On the shaft of a satellite's momentum wheel, bearings, two motor rotors and a perforated disc are stacked and clamped by one nut. Spacers keep them apart. Eight are needed a year, four to a shaft.

- Shaft: stainless steel, 25 mm, with an 18 mm bore.
- All four gaps are 10 mm; beside one of them lies a separate 0.5 mm shim.
- Neighbours: the inner rings of 6005 bearings, whose faces reach 32 mm across; steel rotors of 61 mm, each 20 mm long; a flat disc.
- The part may touch a bearing's inner ring only.
- The nut presses the stack with up to 10 kN, and the bearings' preload depends on the stack's length.
- 150 rpm for a year in vacuum, with changing temperature.

One sleeve serves all four places, since every gap is 10 mm; nobody can then fit the wrong one.

The outside is 31 mm, which keeps the sleeve on the bearing's inner ring, 1 mm inside its edge across the diameter. The bore is 25.1 mm and slides over the shaft. After 0.3 mm chamfers a face 2.35 mm wide is left, or about 207 mm2, so 10 kN press with 48 MPa, far below what the steel bears.

I choose 303 stainless because the shaft is stainless too: both grow alike with temperature. The nut's grip still shifts, because the bearing rings and rotors, 64 mm of the stack, are plain steel and grow less than the shaft (12 against 17.3 µm per metre and kelvin). That is 3.4 µm in 10 K; 10 kN stretch the shaft and squeeze the stack by some 37 µm together, so 10 K of warmth take roughly 1 kN off the grip, and 10 K of cold add as much. Aluminium sleeves would grow 2.5 µm more than the shaft in 10 K and make up most of this, but their softer faces mark more easily, and the preload hangs on the stack's length. The aluminium housing shifts the preload too: over the 70.5 mm between the bearings it grows 6.6 µm more than the stack in 10 K. Cold therefore eases the preload, and the shim must be picked so that some is left at the coldest. The steel also turns cleanly and needs no coating in vacuum. Both end faces are turned square to the bore, because a tilted face would tilt the bearing.

The part in CadQuery (millimetres):

```python
"""Wheel sleeve."""

import cadquery as cq

WHEEL_GAP = 10

outside = 31
bore = 25.1
length = WHEEL_GAP
lead_in = 0.3

result = (
    cq.Workplane("XY")
    .circle(outside / 2)
    .circle(bore / 2)
    .extrude(length)
    .edges("%CIRCLE")
    .chamfer(lead_in)
)
```
